On the handling trolley of a target aircraft, two steel rails of 50 × 80 mm box tube meet the rear cross beam at right angles, and each inner corner needs a diagonal against racking. Measured from the corner of the two faces, the diagonal's centre line should meet each face 145 mm away, 30 mm below the common top of beam and rail. If one braked rear wheel drags with 1.6 kN, 685 mm from the middle, the brace takes about 5.5 kN along its length; the trolley stands outdoors by the sea, and 40 braces are needed a year.

Box tube stiffens the corner in both directions and gives a closed weld line on flat faces. I saw it from 40 × 40 × 4 mm in S235, which welds easily to the beams.

Two points 145 mm from the corner lie 145 × √2 = 205 mm apart. Both ends are mitred at 45°, in opposite senses, so the side towards the corner is 165 mm long and the outer side 245 mm.

The section has about 535 mm², so 5.5 kN gives only 10 MPa. Its size is there for stiffness and for long welds. At 40 mm high and 30 mm below the top, it leaves 10 mm above for the upper weld.

Welding closes both ends. A 4.5 mm hole in the middle of the short side lets hot air out, so it doesn't blow through the last of the seam. Left open, it would let in salt water, which could stand up to 14 mm deep below the hole and rust the tube from within. So I have the hole closed with polyurethane sealant once the trolley is welded and painted, and the tube is dry inside.

The part in build123d (millimetres):

```python
"""Corner brace.

The origin is where its centre line meets the first of the two faces, not the corner between them.
z runs along the brace to the other face, y is upright, and -x (STARBOARD) points to the corner.
"""

import math
from functools import cache
from build123d import *

STARBOARD = (-1, 0, 0)
BOX_WALL = 4
CORNER_BRACE = 40
CORNER_REACH = 145


def aim(point, way, across=None):
    """The place at a point whose z axis runs the given way."""
    return Plane(point, x_dir=across, z_dir=way).location


def each(frames, *places):
    return [frame * place for frame in frames for place in places]


def rod(diameter, start, end, places=(Pos(),), mode=Mode.ADD):
    """A cylinder along the z axis of each place."""
    with Locations(*each(places, Pos(0, 0, (start + end) / 2))):
        Cylinder(diameter / 2, abs(end - start), mode=mode)


def drill(places, diameter, depth, above=0.5):
    rod(diameter, -depth, above, places, Mode.SUBTRACT)


def box_tube(width, height, start, end, plane=Plane.XY):
    with BuildPart() as tube:
        with BuildSketch(plane.offset(start)):
            RectangleRounded(width, height, 2 * BOX_WALL)
            RectangleRounded(width - 2 * BOX_WALL, height - 2 * BOX_WALL, BOX_WALL, mode=Mode.SUBTRACT)
        extrude(amount=end - start)
    return tube.part


@cache
def make_corner_brace():
    length = CORNER_REACH * math.sqrt(2)
    with BuildPart() as brace:
        add(box_tube(CORNER_BRACE, CORNER_BRACE, -CORNER_BRACE, length + CORNER_BRACE))
        split(bisect_by=Plane((0, 0, 0), z_dir=(1, 0, 1)))
        split(bisect_by=Plane((0, 0, length), z_dir=(1, 0, -1)))
        drill([aim((-CORNER_BRACE / 2, 0, length / 2), STARBOARD)], 4.5, BOX_WALL)  # vent for welding, closed with sealant after painting
    return brace.part


result = make_corner_brace()
```
